For transport, a wheeled lifting machine of about 1.7 t is strapped down at its tail. This is the point that the strap's shackle goes through.

- It is welded to an upright steel end plate, 10 mm thick, 106 mm wide and 210 mm high, which stands across the machine.
- The shackle's pin is up to 25 mm thick.
- The strap pulls with up to 10 kN, straight down or up to 45° to either side, parallel to the end plate.
- The drive wheel's tyre runs below: reach no more than 85 mm below the plate's lower edge. Lower down, the tyre reaches up to 37 mm behind the end plate as it steers.
- Rain and road salt.
- One per machine, 200 a year.

A flat tab under the end plate's lower edge, in the plane of the pull, would be the simplest eye. But the tyre reaches up to 37 mm behind that plate: the tab would drop a strap led straight down onto it, and at 45° the shackle on a 25 mm pin would still meet the tread. So the eye leaves the edge and stands fore and aft on the plate's rear face, with 6 mm fillet welds all round. It is laser-cut from 20 mm S235, which fits the jaw of a shackle with that pin, about 36 mm wide.

A 28 mm hole takes the 25 mm pin. It sits 60 mm behind the plate's rear face in a round end of 30 mm radius, which leaves 16 mm of steel round it. The strap, led down or to either side, stays 60 mm behind the plate too, 23 mm beyond the tyre's furthest reach. Half of the shackle's 22 mm bow and 3 mm of strap take 14 of these, and 9 mm stay free. The eye's root is 180 mm high and sits in the middle of the end plate's 210 mm, so all of the eye lies above the lower edge, clear of the tyre.

The machine must be strapped with its drive wheel straight, and its manual has to say so: steered hard over to one side, the drive motor's cable loops out as far back as the hole, right where the strap runs.

Straight down, 10 kN at 60 mm bends the root to about 6 N/mm². At 45° it pulls with 7.1 kN down and 7.1 kN sideways, which bend the root to about 39 N/mm². The shackle cannot swing sideways on its pin, so with its bow 85 mm below the hole the same pull also twists the root, with about 27 N/mm² of shear. Together that counts as about 61 N/mm². Just before the hole, where the eye is 102 mm high, the twist brings it to about 89, against a yield of 225.

The weak spot is the end plate, which the eye bends across its 10 mm. Counted as loose strips 106 mm long that only rest on their ends, it sees at 45° about 62 N/mm² from the sideways pull and 110 from the downward one: 172, against a yield of 235. This is why the root is 180 mm high. At 100 mm the eye itself would hold, but the same sum gives the plate about 468 N/mm², twice its yield.

A strap pulling 10 kN straight back would bend a flat tab past yield. Here it puts 10 kN on 2 x 16 x 20 mm beside the hole, 16 N/mm², and bends the end plate to about 72.

CAD program (CadQuery, mm):

```python
"""Lashing eye."""

from math import acos, atan2, cos, hypot, sin

import cadquery as cq

LASHING_D, LASHING_HOLE, LASHING_BACK = 60, 28, 60  # the hole stands so far behind the end plate, to lead the strap clear of the tyre
LASHING_ROOT, LASHING_T = 180, 20  # high, to spread the pull over the end plate; and thick

# x runs back from the end plate's rear face, y up
r, root = LASHING_D / 2, LASHING_ROOT / 2

# the sloping edges run tangent into the round end at this angle
touch = atan2(root, -LASHING_BACK) - acos(r / hypot(LASHING_BACK, root))
x, y = LASHING_BACK + r * cos(touch), r * sin(touch)

result = (
    cq.Workplane("XY")
    .moveTo(0, -root)
    .lineTo(x, -y)
    .threePointArc((LASHING_BACK + r, 0), (x, y))
    .lineTo(0, root)
    .close()
    .moveTo(LASHING_BACK, 0)
    .circle(LASHING_HOLE / 2)
    .extrude(LASHING_T)
)
```
